Background: two drive shafts, one inside the other, run into a robot's wrist, and spur gears pass their motion across to two pinion shafts. Three of those gears should be one and the same piece, 4,500 a year.

- Shafts: 12 mm in diameter, with a 4 × 4 × 8 mm key.
- Every mating gear has 40 teeth, module 1.25, 20 degrees, at 50 mm centres and 1:1.
- Each pinion shaft has a 23 mm seat. On one the teeth must stand at the free end of the seat, on the other at its inner end.
- Peak torque 4.6 N m, either way, up to 2,500 rpm, in oil.
- A 20:1 stage follows. Tooth flanks can't be ground after hardening.

One gear can serve both pinion shafts if it fills the seat and is simply turned round. So I make it 23 mm long, with 10 mm of teeth at one end and a plain hub for the rest. The two meshes then run side by side, 3 mm apart.

The load is small: 4.6 N m at 25 mm radius is 184 N, about 40 MPa at the tooth root. Case-hardened 16MnCr5 is there for wear.

The hub is 22 mm across, which leaves about 3 mm over the keyway. The bore is ground 0.03 mm under 12 mm for a press fit, so the gear can't creep on its key.

Each tooth is hobbed 0.06 mm thin to allow for distortion in the quench. The 20:1 stage behind it makes that play harmless.

The model, in build123d:

```python
"""Wrist gear."""

import math
from collections import namedtuple
from functools import cache
from build123d import *

DRAFT = 2
STOCK = 3
EDGE = 0.5
TIGHT = 0.03
PITCH = {3: 0.5, 4: 0.7, 5: 0.8, 6: 1, 8: 1.25, 10: 1.5, 12: 1.75, 16: 2}
DRILL_POINT = 140
PLANES = {"X": Plane.YZ, "Y": Plane.XZ, "Z": Plane.XY}
Bore = namedtuple("Bore", "way level points d depth cored stock fit", defaults=(0, 0, False))
Pad = namedtuple("Pad", "way level points size stock", defaults=(STOCK,))
Drilled = namedtuple("Drilled", "way level points d depth reamed tip", defaults=(False, DRILL_POINT))
Tapped = namedtuple("Tapped", "way level points d depth pitch", defaults=(0,))
LeadIn = namedtuple("LeadIn", "way level points d")  # the cone that eases an O-ring into its bore
Keyseat = namedtuple("Keyseat", "way level points width length depth turn", defaults=(90,))
Profile = namedtuple("Profile", "outside inside grooves", defaults=((), ()))
BACKLASH = 0.06
Gear = namedtuple("Gear", "module teeth start end shift backlash", defaults=(0, BACKLASH))
PAD_CORNER = 10
LEAD_L, LEAD_ANGLE = 2, 30


def unit(way):
    return Vector(*((way[-1] == axis) * (-1 if way[0] == "-" else 1) for axis in "XYZ"))


def point(axis, level, at=(0, 0)):
    k = "XYZ".index(axis[-1])
    return Vector(*at[:k], level, *at[k:])


def spot(way, level, at=(0, 0), turn=0):
    """A place on a face, with z out of it."""
    return Plane(point(way, level, at), PLANES[way[1]].x_dir, unit(way)).location * Rot(0, 0, turn)


def spots(feature, lift=0):
    return [spot(feature.way, feature.level, at) * Pos(0, 0, lift) for at in feature.points]


def level_plane(axis, level):
    return Plane(point(axis, level), PLANES[axis].x_dir, PLANES[axis].z_dir)


def polar(radius, angle, about=(0, 0)):
    return about[0] + radius * math.cos(math.radians(angle)), about[1] + radius * math.sin(math.radians(angle))


def rect(u0, u1, v0, v1, r):
    return [(u0, v0, r), (u1, v0, r), (u1, v1, r), (u0, v1, r)]


def outline(corners, inset=0):
    """A polygon of (u, v, corner radius), moved inward by inset."""
    if sum(a[0] * b[1] - a[1] * b[0] for a, b in zip(corners, corners[1:] + corners[:1])) < 0:
        corners = corners[::-1]
    moved = []
    for a, b, c in zip(corners[-1:] + corners, corners, corners[1:] + corners[:1]):
        come, go = (Vector(*b[:2]) - Vector(*a[:2])).normalized(), (Vector(*c[:2]) - Vector(*b[:2])).normalized()
        inward = Vector(0, 0, 1).cross(come + go) / (1 + come.dot(go))
        moved.append((Vector(*b[:2]) + inward * inset, b[2] and max(b[2] - inset * math.copysign(1, come.cross(go).Z), 1)))
    with BuildSketch() as sketch:
        Polygon(*[(p.X, p.Y) for p, _ in moved], align=None)
        for p, radius in moved:
            if radius:
                fillet(sketch.vertices().sort_by_distance(p)[0], radius)
    return sketch.face()


def block(axis, corners, start, end, round_off=0, draft=DRAFT, inset=0):
    """An outline drawn from start to end along an axis, with draft and a rounded far edge."""
    lean = abs(end - start) * math.tan(math.radians(draft))
    with BuildPart() as part:
        loft([level_plane(axis, start) * outline(corners, inset), level_plane(axis, end) * outline(corners, inset + lean)], ruled=True)
        if round_off:
            fillet(part.faces().sort_by(Axis((0, 0, 0), point(axis, end - start)))[-1].edges(), round_off)
    return part.solid()


def boss(axis, at, d, start, end, round_off=0, draft=DRAFT):
    height = abs(end - start)
    with BuildPart() as part:
        with BuildSketch(Plane.XZ):
            add(outline([(0, 0, 0), (d / 2, 0, 0), (d / 2 - height * math.tan(math.radians(draft)), height, round_off), (0, height, 0)]))
        revolve()
    return spot("+-"[end < start] + axis, start, at) * part.solid()


def rod(axis, at, d, start, end):
    return boss(axis, at, d, start, end, draft=0)


def revolved(outside, inside=()):
    """A solid about z from lines of (diameter, z)."""
    inside = inside or [(0, outside[0][1]), (0, outside[-1][1])]
    with BuildPart() as part:
        with BuildSketch(Plane.XZ):
            Polygon(*[(d / 2, z) for d, z in dict.fromkeys([*outside, *inside[::-1]])], align=None)
        revolve()
    return part.solid()


def steps(start, *lands, edge=EDGE, way=1):
    """The line of a stepped shaft from lands of (diameter, end), with a lead-in on each outer corner."""
    line, free = [], -way * math.inf
    for before, (d, end), after in zip([free] + [n[0] for n in lands], lands, [n[0] for n in lands[1:]] + [free]):
        a, b = (min(edge, way * (d - other) / 4, (end - start) / 2) if d and way * (d - other) > 0.1 else 0 for other in (before, after))
        line += [(d - 2 * way * a, start), (d, start + a), (d, end - b), (d - 2 * way * b, end)]
        start = end
    return list(dict.fromkeys(line))


def bores(start, *lands, edge=EDGE):
    return steps(start, *lands, edge=edge, way=-1)


def turned(profile):
    with BuildPart() as part:
        add(revolved(profile.outside, profile.inside))
        for root, rim, start, end in profile.grooves:
            add(revolved([(rim + 1, start), (rim + 1, end)], [(root, start), (root, end)]), mode=Mode.SUBTRACT)
    return part.solid()


def drill_tip(d, angle=DRILL_POINT):
    return d / 2 / math.tan(math.radians(angle / 2))


def pilot(hole):
    """Diameter and full depth of the drill that starts a hole."""
    if isinstance(hole, Tapped):
        pitch = hole.pitch or PITCH[hole.d]
        return round(hole.d - pitch + 0.01, 1), hole.depth + 2.5 * pitch
    return (hole.d - 0.2, hole.depth + (1 if hole.tip == DRILL_POINT else 0.5)) if hole.reamed else (hole.d, hole.depth)


def cutter(feature):
    """What one feature takes away, with its face at z = 0: a hole below it, stock above it."""
    if isinstance(feature, Bore):
        mouth = feature.d + 2 * EDGE * feature.fit
        lead = [(feature.d, -EDGE), (mouth, 0)] if feature.fit else []
        return revolved([(feature.d, -feature.depth), *lead, (mouth, feature.stock)])
    if isinstance(feature, LeadIn):
        return revolved([(feature.d, -LEAD_L), (feature.d + 2 * LEAD_L * math.tan(math.radians(LEAD_ANGLE)), 0)])
    if isinstance(feature, (Drilled, Tapped)):
        d, depth = pilot(feature)
        return revolved([(0, -depth - drill_tip(d, getattr(feature, "tip", DRILL_POINT))), (d, -depth), (d, -feature.depth), (feature.d, -feature.depth), (feature.d, 0)])
    with BuildPart() as part:
        with BuildSketch():
            if isinstance(feature, Pad):
                RectangleRounded(*feature.size, PAD_CORNER)
            else:
                SlotOverall(feature.length, feature.width, rotation=feature.turn)
        extrude(amount=feature.stock if isinstance(feature, Pad) else -feature.depth)
    return part.solid()


def machine(features):
    """Cuts faces, seats and holes out of the part that is being built."""
    for kinds in ((Pad, Bore), (LeadIn, Drilled, Tapped, Keyseat)):
        if tools := [place * tool for feature in features if isinstance(feature, kinds) for tool in [cutter(feature)] for place in spots(feature)]:
            add(tools, mode=Mode.SUBTRACT)


KEYS = {4: (2.5, 1.8, 4), 5: (3, 2.3, 5), 8: (4, 3.3, 7)}  # DIN 6885 by width: depth in shaft, depth in hub, height
KEY_W = 4
SPUR = Gear(1.25, 40, 0, 10)


def toothed(gear):
    """A cylinder with involute teeth, one of them on +x."""
    r = gear.module * gear.teeth / 2
    base, root, tip = r * math.cos(math.radians(20)), r + (gear.shift - 1.25) * gear.module, r + (gear.shift + 1) * gear.module
    thick = gear.module * (math.pi / 2 + 2 * gear.shift * math.tan(math.radians(20))) - gear.backlash

    def involute(radius):
        angle = math.acos(min(1, base / radius))
        return math.tan(angle) - angle

    def flank(radius, side):
        return polar(radius, side * math.degrees(thick / 2 / r + involute(r) - involute(radius)))

    low = max(root, base)
    edges = [Edge.make_line(flank(tip, -1), flank(tip, 1)), Edge.make_line(flank(root, 1), Vector(flank(root, -1)).rotate(Axis.Z, 360 / gear.teeth))]
    for side in (1, -1):
        edges.append(Edge.make_three_point_arc(*(flank(radius, side) for radius in (low, (low + tip) / 2, tip))))
        if low > root:
            edges.append(Edge.make_line(flank(root, side), flank(low, side)))
    rim = Wire.combine([Pos(0, 0, gear.start) * Rot(0, 0, 360 * k / gear.teeth) * e for k in range(gear.teeth) for e in edges], 1e-5)[0]
    return Solid.extrude(Face(rim), (0, 0, gear.end - gear.start))


def tip_d(gear):
    return gear.module * (gear.teeth + 2 + 2 * gear.shift)


def keyway_top(bore, width):
    return bore / 2 + KEYS[width][1]


def keyway(bore, width, start=-100, end=100):
    return block("Z", rect(0, keyway_top(bore, width), -width / 2, width / 2, 0), start, end, draft=0)


Round = namedtuple("Round", "profile cuts gear key", defaults=((), None, None))


def round_piece(sizes):
    """A turned piece with its teeth, keyway and holes."""
    with BuildPart() as part:
        add(turned(sizes.profile))
        if gear := sizes.gear:
            core = rod("Z", (0, 0), tip_d(gear) - 5 * gear.module, gear.start, gear.end)
            add(rod("Z", (0, 0), tip_d(gear) + 2, gear.start, gear.end) - core, mode=Mode.SUBTRACT)
            add(toothed(gear) - core)
        if sizes.key:
            add(keyway(*sizes.key), mode=Mode.SUBTRACT)
        machine(sizes.cuts)
    return part.part


def hub_gear(gear, hub_d, length, bore, key=KEY_W):
    hub = steps(gear.end - 1, (hub_d, length))[-2:]
    return Round(Profile([*steps(0, (tip_d(gear), gear.end), edge=0), (hub_d, gear.end), *hub], bores(0, (bore, length))), (), gear, (bore, key))


SPUR_L = 23
SHAFT_6_D = 12
WRIST_GEAR = hub_gear(SPUR, 22, SPUR_L, SHAFT_6_D - TIGHT)


@cache
def make_wrist_gear():
    return round_piece(WRIST_GEAR)


result = make_wrist_gear()
```
